- Frame of a robot's bag gripper; everything hangs from it. 40 a year, dry and dusty hall.
- Datum: centre of the wrist face, X across, Y along. All interfaces listed here repeat after half a turn.
- Robot: six M8 on a 250 mm circle, 66 mm passage. The two on the X axis have 9 mm H7 seats.
- Two guide shafts along X at Y ±141, 37 below. Their end clamps stand 588 apart, face to face, each with two M6 threads 48 apart, tilted 20°, the outer one lower. Middle supports at X 0: four M6, 35 × 54.
- Cylinder feet: M6 pairs 40 apart along Y, at X −28 and −248, Y −272 and 216.
- Valves: one at (−139, −335) has three ports in its top face, two exhausts with the supply between them; one lies flat at X 118, its port face at Y −365. Each hangs on two M3 screws: the first at (−143, −327) and (−135, −343), the flat one at X 108 and 128, Y −359.
- Connection box: two M5 at X 294, Y −279 ±35, 46.5 below.
- Moving cylinders need open space beyond X ±215, within Y ±75.
- Load: 28 kg bag and 25 kg tool, 1 g sideways.

The shaft ends need upright faces 588 mm apart, square to a level face. One folded sheet gives both without joints to align. I use 6 mm 5052-H32, laser-cut, which folds at a 6 mm inner radius.

Four flanges go down 84 mm, past the shaft clamps and box screws. The clamps are screwed from outside through 7 mm holes. Cut-outs 162 mm long leave a 410 mm waist and clear the moving cylinders.

Two of the wrist holes are 9 mm and reamed, for fitted bolts that locate the tool; the other four are 8.5 mm. The 24 M6 points are drilled for steel inserts, M6 inside M8 × 1, because 6 mm of soft sheet is a poor thread for screws that are undone in service.

A tongue 15 mm long at each end carries the flat valve. Eight 6.5 mm square slots locate the gussets that stiffen the flanges.

The part in build123d (millimetres):

```python
"""Top plate."""

import math
from build123d import *

SHEET = 6  # thickness of the plate and its gussets
BEND_R = 6  # inside the bends: the least radius that the sheet bears
LEAD = 0.5  # lead-in that mouth() cuts when given no other; no hole here uses it
CLEAR = {3: 3.4, 4: 4.5, 5: 5.5, 6: 6.6}  # clearance holes
M8_FINE = (8, 1)
INSERT_THREAD = M8_FINE  # outside of the thin-walled steel inserts that give the plate its M6 threads
HALF_W, HALF_L, DROP, FLANGE_R = 300, 350, 84, 10
INNER_W = HALF_W - SHEET
WAIST, CUT_HALF = 205, 81
BORE, WRIST_PCD, WRIST_HOLE = 66, 250, 8.5  # robot's wrist adapter: six M8 on a 250 circle
WRIST_FIT = 9  # two of the six are reamed H7 for DIN 609 fitted bolts, which locate the tool
TAB_OUT = 15  # the tongue that carries the flat valve
NOTCH_X, NOTCH_L, NOTCH_Z = 285, 80, -15  # windows through the bends, over the guide shafts
SLOT_X, SLOT_Y, SLOT_W, SLOT_L = 280, -262, 16, 42  # way in for a trunk cable that comes from outside the wrist; it ends where the bend begins
GUSSET_YS = (-340, -90, 90, 340)
GUSSET_X = 244
TAB_PLAY = 0.5
GUIDE_Y = 141
GUIDE_Z = -37
SUPPORT_HOLES = (35, 54)
END_PITCH = 48
END_HOLE = 7
END_TILT = 20
SLIDE_YS = (-272, 216)
SLIDE_STROKE = 120  # of the cylinders on the feet; it sets how far apart the feet stand
SLIDE_L = 66 + SLIDE_STROKE  # between the shoulders
SLIDE_FACE = -45
FOOT_REACH = 17
FOOT_PITCH = 40
FOOT_XS = (SLIDE_FACE + FOOT_REACH, SLIDE_FACE - SLIDE_L - FOOT_REACH)
SINK_M5 = 11.3
VALVE_L = 114
VALVE_PORTS = ((-20, 2.5), (0, 0), (20, -2.5))
VALVE_HOLES, VALVE_CROSS, VALVE_CROSS_Z = ((-4, 8), (4, -8)), (-10, 10), -6
SLIDE_VALVE_X, SLIDE_VALVE_Y, SWING_VALVE_X, EXHAUST_D = -139, -335, 118, 9.5
BOX_H = 55
BOX_Y = -279
BOX_TOP = -19
BOX_SCREWS = (-35, 35)


def aim(at, way, x=None):
    """A place whose Z points the given way."""
    return Location(Plane(origin=at, z_dir=way, x_dir=x))


def spot(place, *point):
    """Where a point of a placed piece lies."""
    return (place * Pos(*point)).position


X = Vector(1, 0, 0)
Y = Vector(0, 1, 0)
SIDES = (-1, 1)
END_SUPPORTS = [aim((INNER_W, s * GUIDE_Y, GUIDE_Z), -X, s * Y) * Rot(0, 0, s * END_TILT) for s in SIDES]
SUPPORT_SCREWS = [(i * SUPPORT_HOLES[0] / 2, j * SUPPORT_HOLES[1] / 2) for i in SIDES for j in SIDES]


def twice(points):
    """Points of the plate, with their twins half a turn away."""
    return [(s * x, s * y) for s in (1, -1) for x, y in points]


WRIST_HOLES = [(WRIST_PCD / 2 * math.cos(k * math.pi / 3), WRIST_PCD / 2 * math.sin(k * math.pi / 3)) for k in range(6)]
FITTED_HOLES = WRIST_HOLES[::3]
EXHAUST_HOLES = twice([(SLIDE_VALVE_X + x, SLIDE_VALVE_Y + y) for x, y in VALVE_PORTS])
PLATE_M6 = twice([(x, y + s * FOOT_PITCH / 2) for y in SLIDE_YS for x in FOOT_XS for s in SIDES] + [(x, y - GUIDE_Y) for x, y in SUPPORT_SCREWS])
PLATE_M3 = twice([(SLIDE_VALVE_X + x, SLIDE_VALVE_Y + y) for x, y in VALVE_HOLES] + [(SWING_VALVE_X + x, -HALF_L - TAB_OUT - VALVE_CROSS_Z) for x in VALVE_CROSS])
END_HOLES = [tuple(spot(p, k * END_PITCH / 2, 0, 0))[1:] for p in END_SUPPORTS for k in SIDES]  # y and z in the right flanges
BOX_HOLES = [(BOX_Y + y, BOX_TOP - BOX_H / 2) for y in BOX_SCREWS]
UP = (Align.CENTER, Align.CENTER, Align.MIN)
DOWN = (Align.CENTER, Align.CENTER, Align.MAX)


def drill(places, d, depth, point=True):
    """Holes into the piece being built, from each place along its -Z; a blind one ends in the drill's point."""
    with Locations(*places):
        Cylinder(d / 2, depth, align=DOWN, mode=Mode.SUBTRACT)
        if point:
            with Locations(Pos(0, 0, -depth) * Rot(180, 0, 0)):
                Cone(d / 2, 0, 0.3 * d, align=UP, mode=Mode.SUBTRACT)


def mouth(places, d, lead=LEAD):
    """The 45 degree lead-in, or countersink, of holes of that diameter."""
    with Locations(*places):
        Cone(d / 2, d / 2 + lead, lead, align=DOWN, mode=Mode.SUBTRACT)


def corners(sketch, *points):
    """The corners of a sketch that lie at these points."""
    return [sketch.vertices().sort_by_distance((*p, 0))[0] for p in points]


def plate_cutouts():
    """All that the laser cuts out of the plate's level face."""
    with BuildSketch() as cutouts:
        Circle(BORE / 2)
        with Locations(*WRIST_HOLES):
            Circle(WRIST_HOLE / 2)
        with Locations(*EXHAUST_HOLES):
            Circle(EXHAUST_D / 2)
        with Locations(*twice([(SLOT_X, SLOT_Y)])):
            RectangleRounded(SLOT_W, SLOT_L, 1)
        with Locations(*twice([(GUSSET_X + SHEET / 2, y) for y in GUSSET_YS])):
            Rectangle(SHEET + TAB_PLAY, SHEET + TAB_PLAY)
    return cutouts.sketch


with BuildPart() as plate:
    with BuildSketch(Plane.XZ) as section:
        Polygon((-HALF_W, 0), (-HALF_W, -DROP), (-INNER_W, -DROP), (-INNER_W, -SHEET), (INNER_W, -SHEET), (INNER_W, -DROP), (HALF_W, -DROP), (HALF_W, 0), align=None)
        fillet(corners(section, (-HALF_W, 0), (HALF_W, 0)), BEND_R + SHEET)
        fillet(corners(section, (-INNER_W, -SHEET), (INNER_W, -SHEET)), BEND_R)
    extrude(amount=HALF_L, both=True)
    with Locations(*twice([(HALF_W, 0)])):  # the cut-outs for the swing cylinders
        Box(2 * (HALF_W - WAIST), 2 * CUT_HALF, 3 * DROP, mode=Mode.SUBTRACT)
    fillet(plate.edges().filter_by(Axis.X).group_by(Axis.Z)[0], FLANGE_R)
    with Locations(*twice([(HALF_W, s * GUIDE_Y) for s in SIDES])):
        Box(2 * (HALF_W - NOTCH_X), NOTCH_L, -2 * NOTCH_Z, mode=Mode.SUBTRACT)
    with Locations(*twice([(SWING_VALVE_X, -HALF_L)])):
        Box(VALVE_L, 2 * TAB_OUT, SHEET, align=DOWN)
    extrude(plate_cutouts(), amount=-SHEET - BEND_R, mode=Mode.SUBTRACT)
    drill(FITTED_HOLES, WRIST_FIT, SHEET, False)
    drill(PLATE_M6, INSERT_THREAD[0], SHEET, False)
    drill(PLATE_M3, 3, SHEET, False)
    for s in SIDES:
        drill([aim((s * HALF_W, s * y, z), s * X) for y, z in END_HOLES], END_HOLE, SHEET, False)
        sunk = [aim((s * HALF_W, s * y, z), s * X) for y, z in BOX_HOLES]
        drill(sunk, CLEAR[5], SHEET, False)
        mouth(sunk, CLEAR[5], (SINK_M5 - CLEAR[5]) / 2)

result = plate.part
```
